A voltage test point on a 25 kV elbow needs a cover that seals out flood water and earths the electrode beneath whenever nobody is measuring. Heights count from the face of an earthed conductive collar, 36 mm across. On it stands an insulating boss 24 mm across and 7 high, with a rib 1 mm proud at 3.5 to 4 mm. The 11.2 mm electrode in the middle tops out at 10 mm. A worker takes the cover off and refits it with a hot stick, greased, and it must come off at 36 to 218 N. The cabinet door is 71 mm from the collar's face, and a pulling eye comes within 45 mm of the cover's axis. Make 50,000 a year.

Conductive EPDM can seal, snap and earth in one moulding. The skirt laps the collar by 5 mm and is 1 mm smaller a side, so it grips and makes the earth contact; its lip opens to 37 mm to find the collar. Inside, a 23.2 mm bore with a groove snaps over the boss's rib. The floor sits at 9.5 mm, so the electrode presses 0.5 mm into it and is earthed too.

The groove is only 1 mm deep, which lets the rubber strip off a solid core. I estimate a pull-off of about 70 N when greased, to be tested.

For the hook there is an upright ring, 12 mm thick with a 16 mm hole and 8 mm of rubber round it. It lies in the mould's parting plane. The top is 45.5 mm above the collar's face, well short of the door, and the body's 23 mm radius clears the eye.

The model, in build123d:

```python
"""Test cap."""

from build123d import *

EDGE_R = 1.5
GRIP, PLAY = 0.5, 0.5  # a side, where rubber grips or clears
COLLAR_R = 18
BOSS_H = 7
RIB = 1
RIB_Z = 3.5
SKIRT, SKIRT_GRIP = 5, 1  # the cap's lap over the collar
CAP_BORE_R, CAP_FLOOR_R = 11.6, 7  # the knob stretches the cap less than the collar does
TERMINAL_TOP = 10
CAP_R, CAP_RIM_H, CAP_TOP_R, CAP_H = 23, 8, 19.5, 14
RING_AT, RING_R, RING_HOLE_R, RING_T = 29.5, 16, 8, 12
BREAK = 0.5


def half_section(corners):
    """A face on the XZ plane through corners (x, z) or (x, z, fillet)."""
    with BuildSketch(Plane.XZ) as half:
        with BuildLine():
            Polyline([c[:2] for c in corners], close=True)
        make_face()
        for x, z, radius in (c for c in corners if len(c) == 3):
            fillet(half.vertices().sort_by_distance((x, z, 0))[0], radius)
    return half.sketch


def turned(axis, *corners):
    with BuildPart() as body:
        revolve(half_section(corners).faces(), axis)
    return body.part


def test_knob(r):
    """The cap's groove snaps over its rib."""
    return turned(Axis.Z, (0, 0), (r + 1, 0), (r, 1), (r, RIB_Z - BREAK), (r + RIB, RIB_Z, BREAK), (r + RIB, RIB_Z + BREAK),
                  (r, RIB_Z + BREAK + RIB), (r - 1, BOSS_H, 1), (0, BOSS_H))


def cap_core():
    """The floor presses on the terminal and the skirt grips the shield's collar, which earths both."""
    floor, skirt_r = TERMINAL_TOP - GRIP, COLLAR_R - SKIRT_GRIP
    with BuildPart() as core:
        add(turned(Axis.Z, (0, -SKIRT), (COLLAR_R + PLAY, -SKIRT), (skirt_r, EDGE_R - SKIRT), (skirt_r, 0), (0, 0)))
        add(test_knob(CAP_BORE_R))
        add(turned(Axis.Z, (0, BOSS_H), (CAP_FLOOR_R + 1, BOSS_H), (CAP_FLOOR_R, floor), (0, floor)))
    return core.part


with BuildPart() as cap:
    with BuildSketch(Plane.XZ):
        SlotCenterPoint((0, CAP_H), (0, RING_AT), 2 * RING_R)
        with Locations((0, RING_AT)):
            Circle(RING_HOLE_R, mode=Mode.SUBTRACT)
    extrude(amount=RING_T / 2, both=True)
    fillet(cap.edges().filter_by(Plane.XZ), 2)
    split(bisect_by=Plane.XY.offset(CAP_RIM_H))
    add(turned(Axis.Z, (0, -SKIRT), (CAP_R, -SKIRT, 1), (CAP_R, CAP_RIM_H, 2), (CAP_TOP_R, CAP_H, EDGE_R), (0, CAP_H)))
    add(cap_core(), mode=Mode.SUBTRACT)

result = cap.part
```
